This rail joins a media module's tray to the server chassis on the left, and carries one edge of a slim drive. Datum: x from the module's centreline (left is negative), y = 0 at the front end of the rail's side wall, z = 0 on the cage below. Millimetres.

- Chassis: panel on z = 21.4, M3 screws at x -70.5, y -25 and -62; bay wall at x -80.
- Tray foot: underside z 2.11, x -66.5 to -77, back to y -78; holes 3.2 across at x -71, y -20 and -45, and an access hole 6.5 across at x -71, y -66. Welded from below.
- Drive: edge at x -64, underside at z 1.2.
- Bezel: seats on y = 2.5; M2 screws at z 16.2, x -66 (threaded here) and x 0 (passes through into the tray's tab behind).
- USB socket at x -34, z 16.9: shell 13.1 wide; earth plate from y -3 to -3.8, 14.8 wide and up to z 20.6, with ears 34.2 wide overall that reach only z 20; body 18.2 wide behind y -3.8, up to z 21.
- Loads: 36 N rearward from plugs; 50 N forward on the bezel, possibly all at this end.
- Dry air; 30,000 yearly.

The rail is a channel: a ledge against the chassis panel, a wall, and a sill under the tray's foot. It is stamped from 0.91 mm galvanised steel in a progressive die.

The sill's top lies at 2.11, but the drive needs support at 1.2. So the sill steps down by one sheet thickness at 30 degrees and runs on to x -60, under 4 mm of the drive. Half-shears 3 mm across and 0.4 high drop into the foot's holes and locate it for welding.

The ledge stops at x -44.8, beside the USB body. In front of that body it continues as a narrow strip to a shelf at the middle, where the second bezel screw passes a 2.6 mm hole. The front flange is interrupted for 15 mm, which leaves the USB shell 0.95 mm each side.

The M3 threads are in extruded collars, with 1.61 mm of thread, or 3.2 pitches.

The part in CadQuery (millimetres):

```python
"""Left rail. Its ledge runs on over the USB socket as a strip, and ends in a shelf at the module's middle."""

import cadquery as cq
from math import cos, radians, sin, tan

T = 0.91  # galvanised sheet
R = T  # inside radius of every bend
CORNER = 1.5
LAP = 3  # a flange's section begins this far inside its parent face
HALF_WIDTH, BASE, TOP, RAIL_REAR = 79, 1.2, 21.4, -78
SILL_X, SILL_TAB = 66.5, (67, 74, 2.5)  # bottom flange; its rear tab: from, to, length
RUNNER_X, RUNNER_REAR, JOGGLE = 60, -60, 30  # the sill steps down by its thickness and runs on under the drive
MOUNT_X, MOUNT_Y = 70.5, (-25, -62)  # M3 collars for the chassis screws
ACCESS_AT, ACCESS_D = (71, -66), 6.5
PEG_X, PEG_Y, PEG_D, PEG_H = 71, (-20, -45), 3, 0.4  # half-shears that locate the feet for welding
RIGHT_LEDGE_X, LEFT_LEDGE_X, LEDGE_END_X = 59.3, -44.8, 75
LIP_ANGLE, LIP_LENGTH = 45, 2.6
STRIP_Y, SHELF_X, SHELF_Y = -2.7, (-16.5, 19), -9
FASCIA_Y = 2.5
FASCIA_BOTTOM = 12.6
LEFT_FASCIA_X = -72
SHELL_WAY = 15  # gap in the fascia for the USB shell
SMALL_D, SMALL_Y, SMALL_X = 2.6, -2.6, (-67.5, -12.5)
LEDGE_HOLE_Y = -45.5
LEFT_HOLE = (-55.4, 4.8)
LEDGE_SLOT_Y, LEDGE_SLOT = -71, (4, 5)
COLLAR_H = {2: 0.7, 3: 1}
USB_X = -34  # USB 2.0 type A receptacle
PLAY = 0.2
BOSS_X = (-66, 0)
BOSS_Z = 16.2
BOSS_HOLE = 2.6
BEZEL_SCREW = 2
LEDGE_MID = TOP - T / 2


def flange(start, line, width, corner=0.0):
    """Sheet bent along its middle line on the workplane start; the corners of its free end are rounded."""

    def left(way):
        return cq.Vector(-way.y, way.x) * (T / 2)

    points = [cq.Vector(*p) for p in line]
    first = points[0] - left((points[1] - points[0]).normalized())
    profile = start.moveTo(first.x, first.y)
    for path in (points, points[::-1]):  # out along one face of the sheet, back along the other
        ways = [(b - a).normalized() for a, b in zip(path, path[1:])]
        at = path[0] + left(ways[0])
        profile = profile.lineTo(at.x, at.y)
        for knee, way, on in zip(path[1:], ways, ways[1:]):
            back = (R + T / 2) * tan(way.getAngle(on) / 2)
            at = knee - way * back + left(way)
            profile = profile.lineTo(at.x, at.y).tangentArcPoint(knee + on * back + left(on), relative=False)
        at = path[-1] + left(ways[-1])
        profile = profile.lineTo(at.x, at.y)
    sheet = profile.close().extrude(width)
    if corner:
        tips = [start.plane.toWorldCoords((*line[-1], w)).toTuple() for w in (0, width)]
        edges = [sheet.edges(cq.selectors.NearestToPointSelector(tip)).val() for tip in tips]
        sheet = sheet.newObject(edges).fillet(corner)
    return sheet


def lip(x0, x1, y, z, angle, length):
    """An edge turned down behind y, so that cables slide over it."""
    knee = y - (R + T / 2) * tan(radians(angle / 2))
    line = [(y + LAP, z), (knee, z), (knee - length * cos(radians(angle)), z - length * sin(radians(angle)))]
    return flange(cq.Workplane("YZ", origin=(x0, 0, 0)), line, x1 - x0, 1)


def tap_collars(part, face, spots, thread):
    """Extruded, tapped holes; face is the workplane from which they are pushed through."""
    depth = T + COLLAR_H[thread]
    collars = face.pushPoints(spots).circle((thread + T) / 2).extrude(-depth)
    return part.union(collars).copyWorkplane(face).pushPoints(spots).cskHole(thread, thread + 0.6, 90, depth)


wall, root, sill_mid = -(HALF_WIDTH - T / 2), -(HALF_WIDTH - T - R), BASE + T / 2

# A channel that laps under the tray's foot
line = [(root + LAP, LEDGE_MID), (wall, LEDGE_MID), (wall, sill_mid), (-SILL_X, sill_mid)]
part = flange(cq.Workplane("XZ"), line, -RAIL_REAR)

knee = SILL_X - (R + T / 2) * tan(radians(JOGGLE / 2))
line = [(-SILL_X - LAP, sill_mid), (-knee, sill_mid),
        (-knee + T / tan(radians(JOGGLE)), sill_mid - T), (-RUNNER_X, sill_mid - T)]
part = part.union(flange(cq.Workplane("XZ"), line, -RUNNER_REAR, CORNER))

ledge = (
    cq.Workplane(origin=(0, 0, TOP - T))
    .polyline([(root, RAIL_REAR), (root, 0), (SHELF_X[1], 0), (SHELF_X[1], SHELF_Y), (SHELF_X[0], SHELF_Y),
               (SHELF_X[0], STRIP_Y), (LEFT_LEDGE_X, STRIP_Y), (LEFT_LEDGE_X, RAIL_REAR)])
    .close()
    .extrude(T)
)
for x, y, radius in [(SHELF_X[0], STRIP_Y, 0.5), (LEFT_LEDGE_X, STRIP_Y, 1), (LEFT_LEDGE_X, RAIL_REAR, CORNER)]:
    ledge = ledge.edges(cq.selectors.NearestToPointSelector((x, y, LEDGE_MID))).fillet(radius)
part = part.union(ledge)

sill_tab = (
    cq.Workplane(origin=(-(SILL_TAB[0] + SILL_TAB[1]) / 2, RAIL_REAR, BASE))
    .rect(SILL_TAB[1] - SILL_TAB[0], 2 * SILL_TAB[2])
    .extrude(T)
    .edges("|Z")
    .fillet(1)
)
part = part.union(sill_tab)

part = part.union(lip(-LEDGE_END_X, -RIGHT_LEDGE_X, RAIL_REAR, LEDGE_MID, LIP_ANGLE, LIP_LENGTH))
part = part.union(lip(*SHELF_X, SHELF_Y, LEDGE_MID, LIP_ANGLE, LIP_LENGTH))

line = [(STRIP_Y / 2, LEDGE_MID), (FASCIA_Y - T / 2, LEDGE_MID), (FASCIA_Y - T / 2, FASCIA_BOTTOM)]
for x0, x1 in [(LEFT_FASCIA_X, USB_X - SHELL_WAY / 2), (USB_X + SHELL_WAY / 2, SHELF_X[1])]:
    part = part.union(flange(cq.Workplane("YZ", origin=(x0, 0, 0)), line, x1 - x0, CORNER))

# between the fascias the strip stays flat
strip = (
    cq.Workplane(origin=(USB_X, 0, TOP - T))
    .rect(SHELL_WAY - 2, 2 * (FASCIA_Y - PLAY))
    .extrude(T)
    .edges("|Z")
    .fillet(0.5)
)
part = part.union(strip)

front = cq.Workplane("ZX", origin=(0, FASCIA_Y, 0))
top = cq.Workplane(origin=(0, 0, TOP))
sill = cq.Workplane(origin=(0, 0, BASE + T))

part = tap_collars(part, front, [(BOSS_Z, BOSS_X[0])], BEZEL_SCREW)
part = tap_collars(part, top, [(-MOUNT_X, y) for y in MOUNT_Y], 3)

part = part.copyWorkplane(front).pushPoints([(BOSS_Z, BOSS_X[1])]).hole(BOSS_HOLE, 2 * T)
part = part.copyWorkplane(top).pushPoints([(x, SMALL_Y) for x in SMALL_X]).hole(SMALL_D, 2 * T)
part = part.copyWorkplane(top).pushPoints([(LEFT_HOLE[0], LEDGE_HOLE_Y)]).hole(LEFT_HOLE[1], 2 * T)
part = part.copyWorkplane(sill).pushPoints([(-ACCESS_AT[0], ACCESS_AT[1])]).hole(ACCESS_D, 2 * T)

ledge_slot = (
    cq.Workplane(origin=(LEFT_HOLE[0], LEDGE_SLOT_Y, TOP - T))
    .rect(*LEDGE_SLOT)
    .extrude(T)
    .edges("|Z")
    .fillet(0.5)
)
part = part.cut(ledge_slot)

pegs = sill.pushPoints([(-PEG_X, y) for y in PEG_Y]).circle(PEG_D / 2).extrude(PEG_H)
part = part.cut(pegs.translate((0, 0, -T))).union(pegs)

result = part
```
